Three chuck jaws must move in and out together when a hand turns one ring, and stay put when the hand lets go. The ring runs on a 27.98 mm hub, against the rear shoulder of a 50 mm head; that shoulder is the datum. A circlip 1.5 mm thick on the hub has its front face 11.05 mm behind it. The jaws' teeth are 4 mm apart, 2.2 mm thick at the middle and 1.8 mm high, with roots 0.2 mm ahead of the shoulder and tips 1.6 mm behind it. Jaws 1, 2 and 3 follow each other anticlockwise, seen from the front, 120° apart, and the teeth of each start 1.33 mm further out than the last one's. Each jaw travels 14.5 mm. Levers with a 4.9 mm tip, 8 mm long, turn the ring with 2 N m in normal use and 11.5 at worst, when each jaw pushes back with about 1,050 N. Dust and chips get in. Quantity: 2,000 a year.

A flat spiral does both jobs. Its lead is the tooth spacing, 4 mm, so 3.6 turns cover the jaws' travel. At the inner radius of 15.5 mm it climbs 4 / (2π × 15.5) = 0.041, so any friction above that locks it.

The ridge is 1.7 mm wide in the 1.8 mm gap between teeth, and 1.8 mm high. It runs a little over two turns, with rounded ends that lead the teeth in and chamfered tops that clear the tooth roots.

The ring is 11.5 mm long and 53 mm across, so it stands proud of the head for the fingers, and 175 serrations give grip. Six lever holes mean that one always comes within reach. The back is recessed 0.6 mm for the circlip.

I turn it from 42CrMo4, mill the spiral, then harden it against wear and grind the bore to 28 mm.

CAD program (CadQuery, mm):

```python
"""Scroll. Its back lies on z = 0; the spiral's tops, on z = 11.5, run against the head's shoulder."""

import math
import cadquery as cq

CHUCK_D = 50
HUB_D = 28
LEVER_HOLE = 5
LEVER_HOLE_DEEP = 8
SCROLL_D = 53
SCROLL_L = 11.5
SCROLL_BACK_D = 48
SCROLL_BAND = (1.2, 7.2)
SCROLL_RINGS, SCROLL_STEP = (45, 41), 0.3  # its back sinks in two steps
SCROLL_HOLES, SCROLL_HOLE_ANGLE, SCROLL_CSK = 6, 27, 5.8
SERRATIONS, SERRATION_MODULE, SERRATION_FLANK = 175, 0.3, 25
SCROLL_LEAD, RIDGE_W, RIDGE_H, RIDGE_EDGE = 4, 1.7, 1.8, 0.4  # the spiral
RIDGE_R, RIDGE_FROM, RIDGE_ARC, RIDGE_ARCS = 15.5, -45, 45, 17


def polar(radius, angle):
    return radius * math.cos(math.radians(angle)), radius * math.sin(math.radians(angle))


SCROLL_RECESS = len(SCROLL_RINGS) * SCROLL_STEP
SCROLL_HOLE_ANGLES = [SCROLL_HOLE_ANGLE + k * 360 / SCROLL_HOLES for k in range(SCROLL_HOLES)]


def radial(angle, radius, z):
    """On a round piece's side, looking outward."""
    return cq.Plane(origin=(*polar(radius, angle), z), xDir=(0, 0, 1), normal=(*polar(1, angle), 0))


def ridge_radius(angle):
    """The middle of the scroll's spiral ridge."""
    return RIDGE_R + SCROLL_LEAD * (angle - RIDGE_FROM) / 360


def ridge_outline(z):
    end = RIDGE_FROM + RIDGE_ARCS * RIDGE_ARC
    flank = lambda angle, side: polar(ridge_radius(angle) + side * RIDGE_W / 2, angle)
    tip = lambda angle, way: cq.Vector(*flank(angle, 0)) + cq.Vector(*polar(RIDGE_W / 2, angle + way))
    ridge = cq.Workplane("XY", origin=(0, 0, z)).moveTo(*flank(RIDGE_FROM, -1))
    for angle in range(RIDGE_FROM, end, RIDGE_ARC):
        ridge = ridge.threePointArc(flank(angle + RIDGE_ARC / 2, -1), flank(angle + RIDGE_ARC, -1))
    ridge = ridge.threePointArc(tip(end, 90), flank(end, 1))  # round ends lead the jaws' teeth in
    for angle in range(end, RIDGE_FROM, -RIDGE_ARC):
        ridge = ridge.threePointArc(flank(angle - RIDGE_ARC / 2, 1), flank(angle - RIDGE_ARC, 1))
    return ridge.threePointArc(tip(RIDGE_FROM, -90), flank(RIDGE_FROM, -1)).close()


SCROLL_FLOOR = SCROLL_L - RIDGE_H
SCROLL_HOLE_AT = sum(SCROLL_BAND) / 2
SCROLL_PROFILE = [(SCROLL_BACK_D / 2, 0), (SCROLL_D / 2, SCROLL_BAND[0]), (SCROLL_D / 2, SCROLL_BAND[1]), (CHUCK_D / 2 + 0.2, SCROLL_BAND[1] + 0.7), (CHUCK_D / 2 + 0.2, SCROLL_FLOOR)]
SCROLL_BORE_PROFILE = [*[(d / 2 - down * SCROLL_STEP, (k + down) * SCROLL_STEP) for k, d in enumerate(SCROLL_RINGS) for down in (0, 1)],
                       (HUB_D / 2, SCROLL_RECESS), (HUB_D / 2, SCROLL_FLOOR)]

scroll = (
    cq.Workplane("XZ")
    .polyline(SCROLL_PROFILE + SCROLL_BORE_PROFILE[::-1])
    .close()
    .revolve(360, (0, 0, 0), (0, 1, 0))
)
for angle in SCROLL_HOLE_ANGLES:
    side = cq.Workplane(radial(angle, SCROLL_D / 2, SCROLL_HOLE_AT))
    scroll = scroll.copyWorkplane(side).cskHole(LEVER_HOLE, SCROLL_CSK, 90, LEVER_HOLE_DEEP)

# straight serrations round the band
gap = [(h * SERRATION_MODULE, (math.pi / 4 + h * math.tan(math.radians(SERRATION_FLANK))) * SERRATION_MODULE) for h in (1, -1.25)]
groove = cq.Workplane("XY").polyline(gap + [(u, -v) for u, v in reversed(gap)]).close().extrude(SCROLL_FLOOR).val()
serrations = (
    cq.Workplane("XY")
    .polarArray(SERRATIONS * SERRATION_MODULE / 2, 180 / SERRATIONS, 360, SERRATIONS)
    .eachpoint(lambda loc: groove.moved(loc))
)
scroll = scroll.cut(serrations)

ridge = (
    ridge_outline(SCROLL_FLOOR)
    .extrude(RIDGE_H)
    .faces(">Z")
    .edges()
    .chamfer(RIDGE_EDGE)  # clears the roots of the jaws' teeth
)

result = scroll.union(ridge)
```
